Please design the holder for a servo motor's speed pickup and its position board. It sits on the motor's rear wall, and that face is zero; plus is rearward.

- Wall: 60 mm bore, 3.5 mm deep; four M4 threads on a 79 mm circle at 45°.
- Pickup stack: 55.96 mm outside, 12 mm long, from 4 to 16 mm. Its windings are 49 mm across and reach from -2 to 22 mm.
- Board: 70 mm across, underside at 26 mm, three M3 screws on a 62 mm circle at 30°, 150° and 270°.
- Leads pass just outside a 91 mm circle as far as 3 mm, and outside a 74 mm circle from there to the board.

Stack and board must keep their angle to each other. Together they are turned up to 10° either way to time the motor, then held fast. The magnets turn 0.5 mm inside the stack. Up to 120 °C; 6,000 a year.

Stack and board have to turn as one, so one piece holds both. It is nearly all round, and I turn it from 6061-T6 tube.

A 59.92 mm spigot centres it in the wall's bore, with 0.08 mm of play so that it turns by hand. The 89 mm flange is 3 mm thick and has four curved slots, 4.5 mm wide, on the 79 mm circle. Each lets its screw travel 20°, which gives the 10° either way.

The stack drops into a 56 mm bore and stops on a 2 mm step at 4 mm. With 0.04 mm of play it would turn there, so it is glued in with an adhesive rated for 120 °C, on a mandrel that keys its slots to the board's threads until the glue has set. Below it the bore is 52 mm, clear of the windings. The outside is 68 mm, so the wall is 6 mm thick. The board's M3 threads go into its end, with 1.5 mm of metal on each side below the bore's chamfer.

The model, in build123d:

```python
"""Tacho carrier."""

from math import cos, radians, sin, tan
from build123d import *

SEAM_Z = 247
SPIGOT_PLAY = 0.08  # of the tachogenerator's carrier, which is turned for timing
LEAD_IN = 0.5
CLEARANCE = {3: 3.4, 4: 4.5, 5: 5.5}
PITCH = {3: 0.5, 4: 0.7, 5: 0.8, 6: 1, 10: 1}
POST_H = 25
SEAT_D = 60
SEAT_L = 3
TACHO_PCD = 79
TACHO_Z = 276
TACHO_D = 56
CARRIER_D, CARRIER_BORE, CARRIER_FLANGE_D, CARRIER_FLANGE_T, TIMING_ARC = 68, 52, 89, 3, 20
BOARD_Z = 298
BOARD_PCD = 62
BOARD_THREAD = 8
CARRIER_Z = SEAM_Z + POST_H


def slope(angle):
    return tan(radians(angle))


def polar(radius, angle):
    return radius * cos(radians(angle)), radius * sin(radians(angle))


def circle_of(diameter, count, start=0):
    return [polar(diameter / 2, start + 360 * k / count) for k in range(count)]


BOARD_SCREWS = circle_of(BOARD_PCD, 3, 30)


def half_section(*points):
    """A closed outline of (radius, z) points, to be revolved about Z."""
    with BuildSketch(Plane.XZ) as sketch:
        Polygon(*points, align=None)
    return sketch.sketch


def tapped_hole(size, thread, drilled):
    """The room of a blind tapped hole with its drill point, from z = 0 down."""
    core = (size - PITCH[size]) / 2
    with BuildPart() as hole:
        revolve(half_section((0, 0), (size / 2, 0), (size / 2, -thread), (core, -thread), (core, -drilled), (0, -drilled - core * slope(20))))
    return hole.part


CARRIER_SPIGOT_R = (SEAT_D - SPIGOT_PLAY) / 2
CARRIER_OUTSIDE = [(CARRIER_SPIGOT_R - LEAD_IN, -SEAT_L), (CARRIER_SPIGOT_R, LEAD_IN - SEAT_L), (CARRIER_SPIGOT_R, 0), (CARRIER_FLANGE_D / 2, 0),
                   (CARRIER_FLANGE_D / 2, CARRIER_FLANGE_T), (CARRIER_D / 2, CARRIER_FLANGE_T), (CARRIER_D / 2, BOARD_Z - CARRIER_Z)]
CARRIER_INSIDE = [(TACHO_D / 2 + LEAD_IN, BOARD_Z - CARRIER_Z), (TACHO_D / 2, BOARD_Z - CARRIER_Z - LEAD_IN), (TACHO_D / 2, TACHO_Z - CARRIER_Z),
                  (CARRIER_BORE / 2, TACHO_Z - CARRIER_Z), (CARRIER_BORE / 2, -SEAT_L)]

with BuildPart() as carrier:
    revolve(half_section(*CARRIER_OUTSIDE, *CARRIER_INSIDE))
    with BuildSketch():  # slots in which it is turned for timing
        for k in range(4):
            with BuildLine(mode=Mode.PRIVATE) as arc:
                CenterArc((0, 0), TACHO_PCD / 2, 45 + 90 * k - TIMING_ARC / 2, TIMING_ARC)
            SlotArc(arc.edges()[0], CLEARANCE[4])
    extrude(amount=CARRIER_FLANGE_T, dir=(0, 0, 1), mode=Mode.SUBTRACT)
    with Locations(*[(x, y, BOARD_Z - CARRIER_Z) for x, y in BOARD_SCREWS]):
        add(tapped_hole(3, BOARD_THREAD, BOARD_THREAD + 2), mode=Mode.SUBTRACT)

result = carrier.part
```
